- Holds 25 mL of reagent for a pipetting robot, which should leave as little as possible behind.
- Datum, mm: the pocket's middle, z from the rack's underside.
- Pocket: 41 x 33 at the top, z 56, narrowing to 40 x 31.9 at its floor, z 2.4.
- A lid of the same plastic is welded to the rim at z 56 and hangs on the rack. Its plug is 35.4 x 26.4 and 1.5 deep.
- A needle 1.6 across comes down at x 8, y 0.
- A rib in the pocket, x −20.6 to −9.5, y −5 to −3, up to z 20, must block a bottle put in the wrong way round.
- A radio tag, 6 x 3 x 12, stands upright at x −11, y 0.5 to 3.5, its middle at z 9, over an antenna.
- Contents: antibodies, buffers, dyes.
- 8,000 a year.

Polypropylene suits the reagents, welds to a lid of its own kind and moulds in thin walls. At 8,000 a year a mould pays.

The upper 20 mm are a box, 38 x 29 at the rim. Below the shoulder at z 36 a funnel runs down to a foot 10 mm square, set off to x 8 under the needle. Its floor is 7.6 mm square inside, so the last millimetre holds only about 60 µL. Box and funnel hold about 30 mL.

The offset foot also does the keying. Turned round, it comes to x −13 to −3 and lands on the rib.

Under the funnel's long slope a fin reaches down to z 3, tapering from 1.6 mm at the shoulder to 0.9 mm. It passes the rib with 2.5 mm to spare, and carries the tag upright on its other face, since the tag's 3 mm would hit the rib.

Walls are 1.2 mm in the box and the floor; the funnel's long slope goes from 1.0 mm at the shoulder to 1.7 mm at the foot. Everything narrows downward from the rim, so the bottle leaves a two-part mould in a straight pull.

CAD program (FreeCAD, mm):

```python
"""Reagent bottle."""

import math
import FreeCAD as App
import Part
from FreeCAD import Vector

RACK_H = 56
RACK_DRAFT = 0.6
BOTTLE, BOTTLE_WALL, BOTTLE_Z, BOTTLE_TIP, NECK_X = (38, 29), 1.2, (4, 36), 10, 8
FIN = 1.6


def rounded_rectangle(x, z, width, height, radius):
    """A level wire with round corners, centred on (x, 0, z)."""
    u, v = width / 2 - radius, height / 2 - radius
    arcs = [
        Part.makeCircle(radius, Vector(x + i * u, j * v, z), Vector(0, 0, 1), start, start + 90)
        for i, j, start in ((1, 1, 0), (-1, 1, 90), (-1, -1, 180), (1, -1, 270))
    ]
    edges = []
    for arc, following in zip(arcs, arcs[1:] + arcs[:1]):
        edges.append(arc)
        edges.append(Part.makeLine(arc.valueAt(arc.LastParameter), following.valueAt(following.FirstParameter)))
    return Part.Wire(edges)


def rectangle(z, width, height):
    """A level wire with sharp corners, centred on the z axis."""
    u, v = width / 2, height / 2
    return Part.makePolygon([Vector(-u, -v, z), Vector(u, -v, z), Vector(u, v, z), Vector(-u, v, z), Vector(-u, -v, z)])


def bottle_form(wall):
    """A box over a funnel that ends under the needle."""
    (width, depth), (tip, shoulder) = BOTTLE, BOTTLE_Z
    sections = [
        rounded_rectangle(x, z, size[0] - 2 * wall, size[1] - 2 * wall, 3 - wall)
        for z, x, size in ((tip + wall, NECK_X, (BOTTLE_TIP, BOTTLE_TIP)), (shoulder, 0, (width - 1, depth - 1)), (RACK_H, 0, BOTTLE))
    ]
    return Part.makeLoft(sections, True, True)


def make_reagent_bottle():
    bottom, top = BOTTLE_Z[0] - 1, BOTTLE_Z[1]
    length = BOTTLE[0] - 3
    narrowing = 2 * (top - bottom) * math.tan(math.radians(RACK_DRAFT))
    # this fin carries the tag upright, 25 over the middle of its antenna
    fin = Part.makeLoft([rectangle(bottom, length - narrowing, FIN - narrowing), rectangle(top, length, FIN)], True, True)
    bottle = bottle_form(0).fuse(fin).removeSplitter()
    return bottle.cut(bottle_form(BOTTLE_WALL)).removeSplitter()


result = make_reagent_bottle()
Part.show(result)
```
